- Needed: a stand that carries the cable gland of a pool robot and takes any pull on the cable down to the motor box.
- Datum: top of the box's two bosses, midway between them, up positive. The bosses stand 25.5 mm to either side along y, with 3.3 mm pilot holes about 10 mm deep.
- Gland: M20 x 1.5 with a 10 mm thread. It seats at 60.5 mm. Its lock nut is 24 mm across flats and 5 mm thick, and cannot be reached with a spanner later.
- At its top the stand passes through a 32.5 mm ring in the outer cover, which must carry no load.
- Below the gland a 17 mm collar sits on the cable. A 6 mm lead runs on from it, and leaves sideways at 145° from +x. Its plug is already fitted and will not pass the gland's hole.
- Load: 400 N straight up.
- Wet, chlorinated, up to 55 °C. 20,000 a year.

The pull is 400 N, so each of the two screws takes 200 N. Glass-filled PP is stiff enough and stands pool water. One moulding forms the whole stand.

- It is a tube, 32 mm across at the top, with 1.9 mm walls. That leaves 0.25 mm to the cover's ring all round.
- The 3.5 mm top plate has a 20.4 mm hole. A hexagon pocket under it keeps the nut from turning. Plate and nut make 8.5 mm, within the gland's 10 mm thread.
- A slot runs the full height and through the top plate. It is 7.8 mm wide at the foot and 6.6 mm at the top, so the 6 mm lead enters from the side with its plug on.
- The ears are 14 x 4 mm. From screw to tube is about 9 mm: 200 x 9 / (14 x 4²/6) = 48 MPa for a bare ear. Two gussets, rising 28 mm up the tube, bring that down.

The model, in CadQuery:

```python
"""Cable anchor. It carries the gland, and takes the cable's pull to the motor box and so to the chassis.

The tube's axis is x = y = 0. Heights are the robot's: the tops of the box's bosses lie at z = 176, and the gland's seat at z = 236.5.
"""

from math import radians, sqrt, tan
import cadquery as cq

DRAFT = 0.7
CLEAR = 4.5
GLAND_Z = 236.5
GLAND_THREAD = 20
GLAND_NUT = 24
LEAD_D = 6
ANCHOR_D, ANCHOR_Z, ANCHOR_SCREW_Y, ANCHOR_EAR, ANCHOR_TOP_T, ANCHOR_SLOT_AIM = 32, 176, 25.5, (14, 4), 3.5, 145
BOTH = (1, -1)


def lean(length, draft=DRAFT):
    return length * tan(radians(draft))


def level(z):
    return cq.Workplane("XY", origin=(0, 0, z))


ANCHOR_SCREWS = [(0, s * ANCHOR_SCREW_Y) for s in BOTH]


def anchor_slot(grow=0):
    """The slot by which the lead enters the anchor."""
    return (
        level(ANCHOR_Z)
        .center(ANCHOR_D / 2, 0)
        .rect(ANCHOR_D - 4, LEAD_D + 1.8 + 2 * grow)
        .extrude(GLAND_Z - ANCHOR_Z, taper=0.55)
        .rotate((0, 0, 0), (0, 0, 1), ANCHOR_SLOT_AIM)
    )


high, (wide, thick), nut_z = GLAND_Z - ANCHOR_Z, ANCHOR_EAR, GLAND_Z - ANCHOR_TOP_T

# The tube and its ears
anchor = level(ANCHOR_Z).circle(ANCHOR_D / 2 + lean(high, 0.55)).extrude(high, taper=0.55)
ear = cq.Sketch().rect(wide, 2 * ANCHOR_SCREW_Y + 11).vertices().fillet(2)
anchor = anchor.union(level(ANCHOR_Z).placeSketch(ear).extrude(thick, taper=DRAFT))

# The gussets
for s in BOTH:
    gusset = (
        level(ANCHOR_Z + thick)
        .center(s * 5.6, 0)
        .rect(2 * 1.1, 2 * (ANCHOR_SCREW_Y + 3))
        .workplane(offset=32 - thick)
        .rect(2 * 0.8, ANCHOR_D - 4)
        .loft(ruled=True)
    )
    anchor = anchor.union(gusset)

# The bore, the nut's pocket and the gland's hole
depth = nut_z - 6 - ANCHOR_Z
bore = level(ANCHOR_Z).circle((ANCHOR_D - 3.6) / 2 + lean(depth, 0.55)).extrude(depth, taper=0.55)
nut = (
    level(nut_z - 6)
    .polygon(6, 2 * (GLAND_NUT + 0.45) / sqrt(3))
    .workplane(offset=6)
    .polygon(6, 2 * (GLAND_NUT + 0.25) / sqrt(3))
    .loft(ruled=True)
)
thread = level(nut_z).circle((GLAND_THREAD + 0.4) / 2).extrude(ANCHOR_TOP_T)
screws = level(ANCHOR_Z).pushPoints(ANCHOR_SCREWS).circle(CLEAR / 2).extrude(thick)

result = anchor.cut(bore).cut(nut).cut(thread).cut(anchor_slot()).cut(screws)
```
